This leg carries and steers the nose wheel of a 4.4 kg model aircraft and springs it over rough grass. From the point on the upright steering axis level with the wheel's centre, two bearings with 4.1 mm bores lie at heights of 169 to 179 and 186 to 196 mm, with a steering collar between them whose set screw presses from the front at 183 mm; the wheel's centre is 14 mm aft, in line with the steering axis seen from the front. The wheel is 100 mm across and 28 mm wide, with a 23 mm hub of 4.2 mm bore, a 5 mm retaining collar outside it and a 0.8 mm washer soldered to the axle on its inner side, and above 140 mm the leg must pass an 8 mm slot in the nose. It turns 25° each way and takes 45 N rearward at the wheel; 300 a year.

Shaft, spring and axle can all be one 4 mm spring wire, which leaves no joint to work loose. The worst section is where the shaft enters the lower bearing: 45 x 169 = 7,600 N mm, or 1,210 MPa. Wire of 3.5 mm would see 1,800 MPa, about its breaking strength.

Below the nose the wire makes nearly four turns of 10 mm mean radius. They soften the leg, and at 5.4 mm pitch they also carry the wire 21 mm sideways, so it comes down beside the tyre with about 5 mm to spare. From there a 60 mm radius bow adds some upward give and leads to the axle, which turns in under the steering axis. Against 45 N the coil gives about 0.5 rad, and with the bending of the rest of the wire the wheel swings back some 90 mm; that needs a ground test.

A flat 0.4 mm deep and 6 mm long is ground on the front of the shaft, so that the set screw can't slip round. The wire is blackened against rust.

The part in build123d (millimetres):

```python
"""Nose leg. Steering shaft, shock coil, bow and axle in one wire; its origin is on the steering axis at the coil's height, 120 mm above the wheel's centre."""

from collections import namedtuple
from math import cos, pi, radians, sin
from build123d import *

Servo = namedtuple("Servo", "length width ears pitch rows ear up down axis collar spline arm")
PLY = 3
POD_Z = 193
TRAY_H = 22
MINI = Servo(28.5, 13, 40, 35, 0, 2, 7, 19, 7, 10, 5, 16)  # 17 g servo, for the thin tail and the nose leg
ARM_RISE = 4.7
WHEEL_D = 100
AXLE_D = 4
NOSE_AXLE_X = 66
COLLAR_W = 5
SHAFT_FLAT = (0.4, 6)  # depth and length, for the steering arm's set screw
STEER_X = 52
STEER_TOP = 249
STEER_ARM_T = 1.52
COIL_R, COIL_Z, COIL_PITCH, COIL_TURNS, LEG_HEADING, LEG_R, LEG_SWEEP, AXLE_BEND_R, NOSE_AXLE_END = 10, 170, 5.4, 3, 220, 60, 115, 8, 19


def sind(angle):
    return sin(radians(angle))


def cosd(angle):
    return cos(radians(angle))


STEER_H = TRAY_H + PLY + MINI.up + ARM_RISE  # height of the steering linkage
COIL_SWEEP = 360 * COIL_TURNS + LEG_HEADING + 90
FLAT_Z = POD_Z + STEER_H + (STEER_ARM_T + COLLAR_W) / 2 - COIL_Z


def nose_leg_runs():
    """Lengths of the straights before and after the leg's bow, which bring the wire to the axle."""
    heading = lambda angle: Vector(cosd(angle), sind(angle))
    first, last = heading(LEG_HEADING), heading(LEG_HEADING + LEG_SWEEP)
    start = Vector(STEER_X + COIL_R, COIL_Z) + heading(LEG_HEADING - 90) * COIL_R
    rest = Vector(NOSE_AXLE_X, WHEEL_D / 2) - start - (heading(LEG_HEADING + LEG_SWEEP - 90) - heading(LEG_HEADING - 90)) * LEG_R
    return rest.cross(last).Z / first.cross(last).Z, first.cross(rest).Z / first.cross(last).Z - AXLE_BEND_R


heading = lambda angle: Vector(cosd(angle), 0, sind(angle))
before, after = nose_leg_runs()
coil = lambda angle: Vector(COIL_R, COIL_PITCH * angle / 360, 0) + heading(180 + angle) * COIL_R
climb = lambda angle: heading(270 + angle) + Vector(0, COIL_PITCH / (2 * pi * COIL_R), 0) * (0 < angle < COIL_SWEEP)
step = COIL_SWEEP / 16
with BuildLine() as wire:
    Line((0, 0, STEER_TOP - COIL_Z), coil(0))
    for k in range(16):
        Spline([coil((k + j / 4) * step) for j in range(5)], tangents=(climb(k * step), climb((k + 1) * step)))
    knee = coil(COIL_SWEEP) + heading(LEG_HEADING) * before
    Line(coil(COIL_SWEEP), knee)
    ankle = knee + (heading(LEG_HEADING + LEG_SWEEP - 90) - heading(LEG_HEADING - 90)) * LEG_R
    TangentArc(knee, ankle, tangent=heading(LEG_HEADING))
    last = heading(LEG_HEADING + LEG_SWEEP)
    heel = ankle + last * after
    Line(ankle, heel)
    axle = heel + (last + Vector(0, -1, 0)) * AXLE_BEND_R
    TangentArc(heel, axle, tangent=last)
    Line(axle, (axle.X, -NOSE_AXLE_END, axle.Z))
with BuildPart() as leg:
    with BuildSketch(Plane.XY.offset(STEER_TOP - COIL_Z)):
        Circle(AXLE_D / 2)
    sweep(path=wire.wire())
    with Locations((SHAFT_FLAT[0] - AXLE_D / 2, 0, FLAT_Z)):
        Box(1, AXLE_D, SHAFT_FLAT[1], align=(Align.MAX, Align.CENTER, Align.CENTER), mode=Mode.SUBTRACT)

result = leg.part
```
